Right end cover of a 10 mm bore rodless air cylinder; it closes the tube and carries the unit. Datum: tube axis on the inner face, x outward, y to the back, z up.

- Tube joint: a ring with an M20 x 0.5 thread, 2.6 mm long, and an 18.8 mm nose, 4.8 mm long overall, sits flush with the inner face. A spigot's 12 mm flange rests at x = 5; its 5.02 mm shank goes 2.5 mm further. End load 82 N.
- Machine: wall at y = 14. M3 cap screws from the front or M4 from behind, at x = 13.5, z = ±7.
- Air: M5 ports on the end, front and back, the last two at x = 8.5. A 4 mm ball closes a drilling from the top there.
- Rail against z = -13: M2.5 screws at x = 8.5, y = -6.5 and 3.5. An M2 set screw at x = 3.8 locks the ring from below.
- Load plates pass at y = -12 and z = 14.
- 10,000 a year.

The four long faces run along x, so a 6063-T6 extrusion of 25 x 26 mm gives them, sawn to 17.5 mm, machined and anodised. The front stands at 11 mm and the top at 13 mm, 1 mm clear of passing load plates.

The recess is 5 mm deep and threaded for 4 mm, so the ring's 2.6 mm thread never runs out of turns. In its floor a 5 mm seat takes the spigot's shank with 0.02 mm of interference. The seat is 3.5 mm deep, 1 mm deeper than the shank, and the air drillings from all the ports meet there.

One 3.5 mm hole serves both mounting screws: it clears an M3, with a 6.5 mm counterbore 3.2 mm deep for its head, and is tapped M4 from behind for 6 mm. The M4 thread keeps two thirds of its depth. The ball's seat is bored to 3.95 mm for a press fit.

CAD program (CadQuery, mm):

```python
"""Right cover. Origin: the tube's axis on the inner face."""

import math
import cadquery as cq

M2 = (2, 0.4)
M2_5 = (2.5, 0.45)
M4 = (4, 0.7)
M5 = (5, 0.8)
RING_THREAD = (20, 0.5)  # four full turns bear the 82 N of the proof pressure many times over
DRILL_ANGLE = 140
COVER_L, COVER_H = 17.5, 26
COVER_FRONT, COVER_BACK, COVER_CHAMFER = 11, 14, 0.5
MOUNT_X, MOUNT_PITCH = COVER_L - 4, 14  # standard face: holes 14 apart, and 118 from those of the cover at the tube's other end, for M3 through or M4 from behind
MOUNT_D, MOUNT_CBORE_D, MOUNT_CBORE_DEPTH, MOUNT_THREAD_DEPTH = 3.5, 6.5, 3.2, 6
PORT_X, PORT_DEPTH, PORT_DRILL_DEPTH = COVER_L - 9, 5.9, 7.2  # standard face: M5 x 0.8 air ports
AIR_D = 2.5  # drillings from the front and back ports and from the top, into the spigot's seat
RECESS_DEPTH, RECESS_THREAD_DEPTH, RECESS_MOUTH = 5, 4, 0.15  # cut with a single point, nearly three turns deeper than the ring's
RECESS_D = round(RING_THREAD[0] - 1.08 * RING_THREAD[1], 2)  # the thread's minor diameter
SEAT_D, SEAT_DEPTH = 5, 3.5  # for the spigot's shank, bored with the recess
BALL_SEAT_D = 3.95
BALL_SEAT_DEPTH = 6
BALL_MOUTH_D = 5.2
LOCK_X, LOCK_THREAD_DEPTH = 3.8, 4.5  # set screw that locks the ring from below, on its plain nose
MOUTH = 0.3  # lead-in chamfer of bores and threads
RAIL_Y = (COVER_BACK - COVER_FRONT) / 2
SCREW_YS = (-6.5, 3.5)
SCREW_THREAD_DEPTH, SCREW_DRILL_DEPTH = 5, 5.8


def tap_drill(thread):
    return round(thread[0] - thread[1], 2)


def drill_point(d):
    return d / 2 / math.tan(math.radians(DRILL_ANGLE / 2))


def turned(points):
    """A round piece about the z axis, from (diameter, z) points of half its section."""
    return (
        cq.Workplane("XZ")
        .polyline([(d / 2, z) for d, z in points])
        .close()
        .revolve(360, (0, 0, 0), (0, 1, 0))
    )


def drilling(d, depth, mouth=None):
    """The room of a drilled hole from z = 0 down, with the drill's point and a 90 degree mouth."""
    top = [(mouth, 0), (d, (d - mouth) / 2)] if mouth else [(d, 0)]
    return turned([(0, 0), *top, (d, -depth), (0, -depth - drill_point(d))])


def tapping(thread, depth, drill_depth, core=None):
    """The room of a chamfered, tapped hole from z = 0 down."""
    d, core = thread[0], core or tap_drill(thread)
    return turned([(0, 0), (d + 2 * MOUTH, 0), (d, -MOUTH), (d, -depth), (core, -depth),
                   (core, -drill_depth), (0, -drill_depth - drill_point(core))])


def on_face(room, normal, *points):
    """The room at each of the given points, with z along a face's outward normal."""
    return room.newObject(
        [room.val().moved(cq.Plane(origin=point, normal=normal).location) for point in points]
    )


def ring_recess():
    """The room of the ring's thread and, in its floor, of the spigot's seat, from z = 0 down."""
    d, seat_z = RING_THREAD[0], -RECESS_DEPTH - SEAT_DEPTH
    return turned([(0, 0), (d + 2 * RECESS_MOUTH, 0), (d, -RECESS_MOUTH), (d, -RECESS_THREAD_DEPTH),
                   (RECESS_D, -RECESS_THREAD_DEPTH), (RECESS_D, -RECESS_DEPTH), (SEAT_D + 2 * RECESS_MOUTH, -RECESS_DEPTH),
                   (SEAT_D, -RECESS_DEPTH - RECESS_MOUTH), (SEAT_D, seat_z), (0, seat_z)])


front, back, top, bottom = (0, -1, 0), (0, 1, 0), (0, 0, 1), (0, 0, -1)
mount_zs = (-MOUNT_PITCH / 2, MOUNT_PITCH / 2)
cover = (
    cq.Workplane("YZ")
    .center(RAIL_Y, 0)
    .rect(COVER_FRONT + COVER_BACK, COVER_H)
    .extrude(COVER_L)
    .edges("|X")
    .chamfer(COVER_CHAMFER)
)

# Threaded recess for the attachment ring, and the spigot's seat
cover = cover.cut(on_face(ring_recess(), (-1, 0, 0), (0, 0, 0)))

# Air ports on the end, the front and the back, drilled into the seat
cover = cover.cut(on_face(tapping(M5, PORT_DEPTH, COVER_L - PORT_X + 0.5), (1, 0, 0), (COVER_L, 0, 0)))
for normal, y in ((front, -COVER_FRONT), (back, COVER_BACK)):
    cover = cover.cut(on_face(tapping(M5, PORT_DEPTH, PORT_DRILL_DEPTH), normal, (PORT_X, y, 0)))
    cover = cover.cut(on_face(drilling(AIR_D, COVER_BACK), normal, (PORT_X, y, 0)))

# Top drilling with the ball's seat
cover = cover.cut(on_face(drilling(BALL_SEAT_D, BALL_SEAT_DEPTH, BALL_MOUTH_D), top, (PORT_X, 0, COVER_H / 2)))
cover = cover.cut(on_face(drilling(AIR_D, COVER_H / 2), top, (PORT_X, 0, COVER_H / 2)))

# Mounting holes: counterbored in front, tapped behind
cover = (
    cover.copyWorkplane(cq.Workplane("XZ", origin=(MOUNT_X, -COVER_FRONT, 0)))
    .pushPoints([(0, z) for z in mount_zs])
    .cboreHole(MOUNT_D, MOUNT_CBORE_D, MOUNT_CBORE_DEPTH)
)
cover = cover.cut(on_face(tapping(M4, MOUNT_THREAD_DEPTH, 2 * MOUNT_THREAD_DEPTH, MOUNT_D),
                          back, *[(MOUNT_X, COVER_BACK, z) for z in mount_zs]))

# Underside: rail screws and the ring's set screw
cover = cover.cut(on_face(tapping(M2_5, SCREW_THREAD_DEPTH, SCREW_DRILL_DEPTH),
                          bottom, *[(PORT_X, y, -COVER_H / 2) for y in SCREW_YS]))
cover = cover.cut(on_face(tapping(M2, LOCK_THREAD_DEPTH, SCREW_DRILL_DEPTH), bottom, (LOCK_X, 0, -COVER_H / 2)))

result = cover
```
